A toy robot's ankle should look as if a ribbed servo motor sat in it. This black piece gives that look and supports two steel pins. Datum: its middle, x forward, y along the pins, z up.

- It stands between two forks, whose inner faces are at y ±14.7, on a deck at z −13.7.
- Pivot pin: 4 mm, at x −8, z 0. Link pin: 3 mm, at x 8, z 4. Both pass through the piece and both forks, and should have hardly any play.
- A link with a hub 11 mm wide and 6.2 mm across sits on the link pin. It rises through the top and swings ±12°.
- Two 1.1 mm wires pass beside the link, from the top down through the deck.
- The shin's underside, at z 15.9, swings ±12° about the pivot pin.
- The link presses on its pin with up to 12 N.
- 200,000 a year.

The drum has to look solid but let a link and wires through, so I make it a hollow barrel that is open below. It is 28.8 mm long with a 14 mm radius, which just clears the swinging shin. Five grooves, 1.8 mm deep, give the ribbed look and leave 1.3 mm of wall under them.

An opening of about 9 × 12 mm in the top takes the link, with room for the wires behind it. The link loads its pin in the middle, so two inner walls, 1.6 mm thick, bear the pin close to the hub. They shorten its free span from about 26 mm between the end walls to 12.8 mm. Holes only 0.04 mm larger than the pins keep the ankle tight.

Black ABS is stiff enough for 12 N and needs no paint. It is injection moulded with the core from below, and side cores form the pin holes.

The model, in build123d:

```python
"""Ankle drum."""

import math
from build123d import *

DRAFT = 0.7
PLAY = 0.15
LEAD = 0.3  # lead-in of the pin holes
BACK, FRONT = -1, 1
GROOVE_W, GROOVE_FLOOR, GROOVE_DEPTH = 3.6, 1.2, 1.8
PIVOT_D, PIVOT_Y, LINK_PIN_D, LINK_OFFSET = 4, -8, 3, (16, 4)  # PIVOT_Y is measured along x here; the link pin lies 16 before the pivot pin and 4 above it
LINK_AT = (PIVOT_Y + LINK_OFFSET[0], LINK_OFFSET[1])
LEG_PINS = {BACK: (PIVOT_Y, 0, PIVOT_D), FRONT: (*LINK_AT, LINK_PIN_D)}
PIN_SITS = 0.04
ANKLE_DRUM_R = 14
ANKLE_DRUM_HALF = 14.4
ANKLE_SKIRT = -13.65
ANKLE_WALLS = (6.4, 8)  # inside the drum, they bear the link's pin close to the link


def polar(radius, degrees, about=(0, 0)):
    return about[0] + radius * math.cos(math.radians(degrees)), about[1] + radius * math.sin(math.radians(degrees))


def spot(axis, u, v, h):
    return Vector(*{"x": (h, u, v), "y": (u, h, v), "z": (u, v, h)}[axis])


def both(half):
    """A whole outline from its right half."""
    return [*half, *((-u, *rest) for u, *rest in reversed(half) if u)]


def rect(u0, u1, v0, v1, radius=0):
    return [(u0, v0, radius), (u1, v0, radius), (u1, v1, radius), (u0, v1, radius)]


def outline(axis, corners, h, inset=0):
    """The closed wire through the corners, moved inward by inset."""
    given = [Vector(c[0], c[1]) for c in corners]
    count = len(given)
    hand = math.copysign(1, sum(given[k - 1].cross(given[k]).Z for k in range(count)))
    ways = [(given[(k + 1) % count] - given[k]).normalized() for k in range(count)]
    turns = [math.atan2(ways[k - 1].cross(ways[k]).Z, ways[k - 1].dot(ways[k])) for k in range(count)]
    inward = [Vector(-w.Y, w.X) * hand for w in ways]
    points = [given[k] + (inward[k - 1] + inward[k]) * (inset / (1 + math.cos(turns[k]))) for k in range(count)]
    radii = [max(c[2] - inset * math.copysign(1, t * hand), 0.4) if len(c) > 2 and c[2] else 0 for c, t in zip(corners, turns)]
    runs = [r * math.tan(abs(t) / 2) for r, t in zip(radii, turns)]
    fits = [min(1, ((points[(k + 1) % count] - points[k]).length - 0.3) / max(runs[k] + runs[(k + 1) % count], 1e-9)) for k in range(count)]
    runs = [runs[k] * min(fits[k - 1], fits[k]) for k in range(count)]
    edges, at = [], lambda p: spot(axis, p.X, p.Y, h)
    for k in range(count):
        start, end, after = points[k] - ways[k - 1] * runs[k], points[k] + ways[k] * runs[k], (k + 1) % count
        if runs[k]:
            crest = points[k] + (ways[k] - ways[k - 1]).normalized() * runs[k] * math.tan(abs(turns[k]) / 4)
            edges.append(Edge.make_three_point_arc(at(start), at(crest), at(end)))
        edges.append(Edge.make_line(at(end), at(points[after] - ways[k] * runs[after])))
    return Wire(edges)


def drafted(sketch, axis, h0, h1, draft):
    """An extrusion that narrows from h0 to h1 (widens, if draft is negative)."""
    way = spot(axis, 0, 0, h1 - h0)
    solid = Solid.extrude(sketch, way)
    if draft:
        sides = [face for face in solid.faces() if abs(face.normal_at().dot(way.normalized())) < 0.5]
        solid = solid.draft(sides, Plane(spot(axis, 0, 0, h0), z_dir=way), draft)
    return solid


def slab(axis, corners, h0, h1, draft=DRAFT, inset=0, edge=0):
    """A drafted outline, its far edge rounded."""
    solid = drafted(Face(outline(axis, corners, h0, inset)), axis, h0, h1, draft)
    if edge > 0:
        solid = solid.fillet(edge, solid.faces().sort_by(Axis((0, 0, 0), spot(axis, 0, 0, h1 - h0)))[-1].edges())
    return solid


def turned(axis, profile, u=0, v=0, inset=0):
    """A revolved profile of (radius, height) corners."""
    if inset:
        whole = Face(outline("y", both(profile), 0, inset))
        face = (whole & Solid.make_box(200, 2, 400, Plane((0, -1, -200)))).faces()[0]
    else:
        face = Face(outline("y", profile, 0))
    seam = spot(axis, *polar(1, 197), 0)
    return Solid.revolve(face, 360, Axis.Z).moved(Plane(spot(axis, u, v, 0), seam, spot(axis, 0, 0, 1)).location)


def eye(axis, u, v, d, face):
    """Half of a cross hole, from the middle out through that face, where it has a lead-in."""
    way, r, past = math.copysign(1, face), d / 2, 0.05
    return turned(axis, [(0, 0), (r, 0), (r, face - way * LEAD), (r + LEAD + past, face + way * past), (r + LEAD + past, way * 60), (0, way * 60)], u, v)


CUT = Mode.SUBTRACT


def drum_profile(r, skirt, y):
    flare = r - skirt * math.tan(math.radians(2 * DRAFT))
    return Wire([Edge.make_three_point_arc((-r, y, 0), (0, y, r), (r, y, 0)), *Wire.make_polygon([(r, y, 0), (flare, y, skirt), (-flare, y, skirt), (-r, y, 0)], close=False).edges()])


def drum_body(radius, half, skirt, inset):
    """A barrel about y on a skirt that is open below."""
    return Solid.extrude(Face(drum_profile(radius - inset, skirt, -30)), (0, 60, 0)) & slab("z", rect(-30, 30, -half, half), skirt, radius + 1, 0.55)


def groove_steps(middle, deep):
    """Place and depth at each corner of a groove's section."""
    return [(middle - GROOVE_W / 2, -0.3), (middle - GROOVE_FLOOR / 2, deep), (middle + GROOVE_FLOOR / 2, deep), (middle + GROOVE_W / 2, -0.3)]


def drum_room(radius, half, skirt, grow):
    return drum_body(radius, half - 1.5 + grow, skirt, GROOVE_DEPTH + 1.3 - grow)


def ribbed_drum(radius, half, skirt, ribs, holes, bosses=(), walls=()):
    """A dummy servo case."""
    pitch = (2 * half + 2) / ribs
    with BuildPart() as drum:
        add(drum_body(radius, half, skirt, 0))
        for k in range(1, ribs):
            steps = groove_steps((k - ribs / 2) * pitch, GROOVE_DEPTH)
            floor = Solid.make_loft([drum_profile(radius - deep, skirt, y) for y, deep in steps], ruled=True)
            add(slab("z", rect(-25, 25, steps[0][0] + 0.05, steps[-1][0] - 0.05), skirt + 2, radius + 1, 0) - floor, mode=CUT)
        for one in bosses:
            add(one)
        add(drum_room(radius, half, skirt, 0), mode=CUT)
        for one in walls:
            add(one)
        for hole in holes:
            add(hole, mode=CUT)
    return drum.part


def ankle_drum_holes(side):
    return [eye("y", y, z, d + PIN_SITS, side * (ANKLE_DRUM_HALF - PLAY)) for y, z, d in LEG_PINS.values()]


def ankle_drum_way():
    """For the link and the wires."""
    return slab("z", rect(2.5, 11.3, -5.9, 5.9, 1), 0, 20, -DRAFT)


inside = drum_room(ANKLE_DRUM_R, ANKLE_DRUM_HALF, ANKLE_SKIRT, 0.5)
walls = [slab("z", rect(-20, 20, *(side * y for y in ANKLE_WALLS)), -6, 15, -0.5) & inside for side in (BACK, FRONT)]

result = ribbed_drum(ANKLE_DRUM_R, ANKLE_DRUM_HALF, ANKLE_SKIRT, 6, [*ankle_drum_holes(BACK), *ankle_drum_holes(FRONT), ankle_drum_way()], walls=walls)
```
